- Left wall of a delivery robot's body, outdoors; 50 a year.
- Positions y;z, mm, from the ground under the rear axle, y rearward.
- 4 mm rivets: floor -430/-260/-110/190;455, locker walls -472/-56;490/670/850, ceiling -430/-270/-100;882, front carrier -550;450/570/700, tail carrier 183;752/788, stop rail 214;806/826, dock -13/77;504, battery guide 59/81;836.5, roof bows -233/-211/19/41;976.
- Doorway -440..-88;505..838. Hinge screws -482;513/534/556/577/768/789/811/832, latch -31;872/914, cable -31;894, ejector M12 -31;770.
- M16 sonars -545;768, -548;402. Camera lead -200;910.
- Side skin hangs on studs (head 14, neck 8): -505;895, -300;905, 30;850, 165;870, 185;530, 30;605; tongue 6x16 at 200;770.
- Shell screws -520/-200/160;470, rear panel 212;500.
- Roof on 7 mm spacers grows 3 mm from -440;974: -564;884, -510;949, -170;974, 100;974, 212;870.
- Skins: nose -602, tail 235, roof 997.
- 375 N at -264; floor underside 440, supported at -420 and 150.
- Splash tray under the nose, its end sealed to this wall: underside 354, rear face -524.

Door, latch, sensors and skins all have to line up with each other, so one flat plate carries every position, and the laser cuts them in one go. I use 3 mm 5052 aluminium, light and anodised against the weather. As cut, the doorway's edges can scratch a hand that reaches into the locker, so I have them broken by 0.3 mm on both faces before anodising. That takes a pass with a hand deburring tool round each face; the model shows these edges square.

The weakest place is the strip under the doorway, 65 mm high. The load bends it with 375 x 156 x 414 / 570 = 42 N m, which gives 20 MPa even without help from the floor.

The side skin hangs in keyholes: a 15 mm hole lets the stud's head in, and a 10 mm slot below holds its neck after a drop of 10 mm. The roof's spacers run in slots of 13.5 x 7.5 mm, so it can grow 3 mm either way; only the one at -440 has a round hole.

The outline stays 10 mm inside the skins. A tab at the nose reaches down to 354 mm to close its side. Further windows behind the doorway and under the roof save mass and pass cables.

CAD program (build123d, mm):

```python
"""Left side frame."""

import math
from build123d import *

LEFT, RIGHT = 1, -1
HALF_WIDTH = 300
NOSE = -602
TAIL = 235
SEAM = 485
ROOF = 997
SKIN = 3
SUNK = 3  # the dark panels lie this far inside the white rims
FACE, BACK, TOP = NOSE + SUNK, TAIL - SUNK, ROOF - SUNK
BROW_Z, HOOD_SLOPE, BROW_R, CROWN_R, TAIL_R = 875, 50, 70, 60, 110
SIDE_SONARS = ((-545, 768), (-548, 402))
CAMERA_Z = 770
REAR_STOP = (-95, 816)
POD_Y = -200
POD_Z = 874
HATCH = (-50, 150, SEAM, 860)  # y from, y to, z from, z to
DOOR = (-515, -15, SEAM, 860)
ROOF_END = ROOF - TAIL_R - 40
CHASSIS_TOP = 400
MOUNT_H = 40
FRAME_X = 262
FRAME_T = 3
FRAME_INSET = 10
SHEET_T = 2
FRAME_OUT, FLOOR_Z = FRAME_X + FRAME_T, CHASSIS_TOP + MOUNT_H
FRONT_WALL = -458
REAR_WALL = -70
CEILING_Z = 868
SPLASH_Y = -526
SPLASH_Z = 356
CLEAT_SLIDE = 3
CLEAT_SPACER = (7, 6.5, 1.5)
BOSS_LENGTH = HALF_WIDTH - SKIN - FRAME_OUT
SENSOR_Y, TAIL_PLATE_Y = FACE + SKIN + BOSS_LENGTH, BACK - SKIN - BOSS_LENGTH
DOCK_Y = 32
DOCK_Z = 520
PACK = (230, 126, 300)
DOORWAY, PACKWAY = (-440, -88, 505, 838), (DOCK_Y - 70, DOCK_Y + 70, DOCK_Z, DOCK_Z + PACK[2] + 1.5)
HINGE_IN = 20
HINGE_ZS = (545, 800)
HINGE_SCREWS = [(13, z) for z in (-32, -11, 11, 32)]
EJECTORS = {LEFT: (-31, 770), RIGHT: (8, 843)}
LOCK_Y = -31
LOCK_Z = 864


def outline(corners):
    """A face through corners (u, v) or (u, v, radius)."""
    area = sum(a[0] * b[1] - b[0] * a[1] for a, b in zip(corners, [*corners[1:], corners[0]]))
    corners = list(corners if area > 0 else reversed(corners))
    points, turns = [Vector(*c[:2]) for c in corners], []
    for k, (corner, here) in enumerate(zip(corners, points)):
        if len(corner) < 3 or not corner[2]:
            turns.append([here])
            continue
        back, on = (points[k - 1] - here).normalized(), (points[(k + 1) % len(points)] - here).normalized()
        half, r = math.radians(back.get_angle(on)) / 2, corner[2]
        turns.append([here + back * r / math.tan(half), here + (back + on).normalized() * (r / math.sin(half) - r), here + on * r / math.tan(half)])
    edges = []
    for turn, following in zip(turns, [*turns[1:], turns[0]]):
        if len(turn) == 3:
            edges.append(Edge.make_three_point_arc(*turn))
        if (following[0] - turn[-1]).length > 1e-6:
            edges.append(Edge.make_line(turn[-1], following[0]))
    return Face(Wire(edges))


def window(u0, u1, v0, v1, r=0):
    return outline([(u0, v0, r), (u1, v0, r), (u1, v1, r), (u0, v1, r)])


def slab(face, z0, z1, plane=Plane.XY):
    """A sketch extruded from z0 to z1 over a plane."""
    with BuildPart(mode=Mode.PRIVATE) as part:
        with BuildSketch(plane.offset(min(z0, z1))):
            add(face)
        extrude(amount=abs(z1 - z0), dir=plane.z_dir)
    return part.part


def pierced(face, holes=(), windows=()):
    """A sketch less its round holes (d, places) and its windows."""
    with BuildSketch(mode=Mode.PRIVATE) as sketch:
        add(face)
        for d, places in holes:
            with Locations(*places):
                Circle(d / 2, mode=Mode.SUBTRACT)
        for opening in windows:
            add(opening, mode=Mode.SUBTRACT)
    return sketch.sketch.face()


def polar(r, angle, about=(0, 0)):
    return about[0] + r * math.cos(math.radians(angle)), about[1] + r * math.sin(math.radians(angle))


def tan(angle):
    return math.tan(math.radians(angle))


def side_view(inset, bottom):
    """Corners of the body as seen from the side, so far inside the white rim."""
    front, top = NOSE + inset, ROOF - inset
    brow = BROW_Z - inset * tan((90 - HOOD_SLOPE) / 2)
    return [(front, bottom), (front, brow, BROW_R - inset), (front + (top - brow) / tan(HOOD_SLOPE), top, CROWN_R - inset), (TAIL - inset, top, TAIL_R - inset), (TAIL - inset, bottom)]


def slope_y(z, inset):
    """Where the hood's slope lies at a height."""
    return NOSE + (z - BROW_Z) / tan(HOOD_SLOPE) + inset / math.sin(math.radians(HOOD_SLOPE))


RIVET_HOLE = 4.1
WALL_RIVET_ZS = (490, 670, 850)
FLOOR_RIVETS = [(y, FLOOR_Z + 15) for y in (-430, -260, -110, 190)]
FRONT_WALL_RIVETS = [(FRONT_WALL - 14, z) for z in WALL_RIVET_ZS]
REAR_WALL_RIVETS = [(REAR_WALL + 14, z) for z in WALL_RIVET_ZS]
CEILING_RIVETS = [(y, CEILING_Z + 14) for y in (-430, -270, -100)]
SENSOR_RIVETS = [(SENSOR_Y + 14, z) for z in (450, 570, 700)]
TAIL_RIVETS = [(TAIL_PLATE_Y - 14, CAMERA_Z + z) for z in (-18, 18)]
DOCK_RIVETS = [(DOCK_Y + y, DOCK_Z - 16) for y in (-45, 45)]
BOW_YS, BOW_RIVETS = (-222, 30), [(y, TOP - SKIN - 15) for y in (-11, 11)]
GUIDE = (DOCK_Y + 38, PACKWAY[3] + TOP - SKIN)  # a roof bow, turned over, holds the pack down
GUIDE_RIVETS = [(GUIDE[0] + y, GUIDE[1] - z) for y, z in BOW_RIVETS]
RAIL_RIVETS = [(BACK - SKIN - 15, REAR_STOP[1] + z) for z in (-10, 10)]
SIDE_RIVETS = FRONT_WALL_RIVETS + REAR_WALL_RIVETS + CEILING_RIVETS + SENSOR_RIVETS + TAIL_RIVETS + RAIL_RIVETS + DOCK_RIVETS + GUIDE_RIVETS + [(bow + y, z) for bow in BOW_YS for y, z in BOW_RIVETS]
SHELL_BOSSES = [(y, SEAM - 15) for y in (-520, -200, 160)]
STUD_DROP = 10
TONGUE = (6, 16)
SIDE_STUDS = {LEFT: [(-505, 895), (-300, 905), (30, 850), (165, 870), (185, 530), (30, 605)], RIGHT: [(-505, 895), (-300, 835), (-100, 835), (165, 885), (185, 530), (-97, 520)]}
LOCK_SCREWS = [(LOCK_Y, LOCK_Z + z) for z in (8, 50)]


def cleat_places():
    """For hood and roof, where its cleats stand on it and which way is inward."""
    inner, slope = SUNK + SKIN, polar(1, HOOD_SLOPE - 90)
    return {"Hood": [((slope_y(z, inner), z), slope) for z in (895, 960)],
            "Roof": [((y, TOP - SKIN), (0, -1)) for y in (-440, -170, 100)] + [((BACK - SKIN, ROOF_END + 23), (-1, 0))]}


CLEATS = [place for places in cleat_places().values() for place in places]
TAIL_CLEAT_Z = 500
CLEAT_SCREWS, TAIL_CLEAT_SCREW = [(y + 17 * dy, z + 17 * dz) for (y, z), (dy, dz) in CLEATS], (BACK - SKIN - 17, TAIL_CLEAT_Z)
CLEAT_ANCHOR = CLEAT_SCREWS[2]  # beside the lidar; the others slide


def hinge_y(side):
    return DOOR[0] + HINGE_IN if side == LEFT else HATCH[1] - HINGE_IN


def hinge_screws(side):
    return [(hinge_y(side) + side * y, level + z) for level in HINGE_ZS for y, z in HINGE_SCREWS]


side = LEFT

front, tab, slot = NOSE + FRAME_INSET, SPLASH_Y + 5, CLEAT_SPACER[0] / 2 + 0.25
corners = [(front + 8, SPLASH_Z - SHEET_T, 6), (front, 385, 20), *side_view(FRAME_INSET, FLOOR_Z)[1:4], (TAIL - FRAME_INSET, FLOOR_Z, 5), (tab, FLOOR_Z, 8), (tab, SPLASH_Z - SHEET_T, 5)]
holes = [(RIVET_HOLE, FLOOR_RIVETS + SIDE_RIVETS), (16.5, SIDE_SONARS), (4.5, hinge_screws(side) + LOCK_SCREWS), (5.5, SHELL_BOSSES + [TAIL_CLEAT_SCREW]), (2 * slot, [CLEAT_ANCHOR]),
         (15, [(y, z + STUD_DROP) for y, z in SIDE_STUDS[side]]), (14, [(LOCK_Y, LOCK_Z + 30)]), (34, [(POD_Y, POD_Z + 36)]), (12.5, [EJECTORS[side]])]
windows = [window(-410, -230, 935, 968, 12), window(-140, 80, 935, 968, 12)]
windows += [window(y - slot - CLEAT_SLIDE, y + slot + CLEAT_SLIDE, z - slot, z + slot, slot - 0.1) for y, z in CLEAT_SCREWS if (y, z) != CLEAT_ANCHOR]
windows += [window(y - 5, y + 5, z - 5, z + STUD_DROP + 4, 4.5) for y, z in SIDE_STUDS[side]]  # keyholes
windows += [window(TAIL_PLATE_Y - 1.5, TAIL_PLATE_Y + TONGUE[0] + 1.5, CAMERA_Z - TONGUE[1] / 2 - 2, CAMERA_Z + TONGUE[1] / 2 + STUD_DROP + 2, 2)]
windows += [window(*DOORWAY, 15), window(0, 160, 645, 825, 20)] if side == LEFT else [window(*PACKWAY, 5)]  # the doorway's edges are broken by 0.3 on both faces before anodising; they are drawn square
with BuildPart() as part:
    add(slab(pierced(outline(corners), holes, windows), side * FRAME_X, side * FRAME_OUT, Plane.YZ))

result = part.part
```
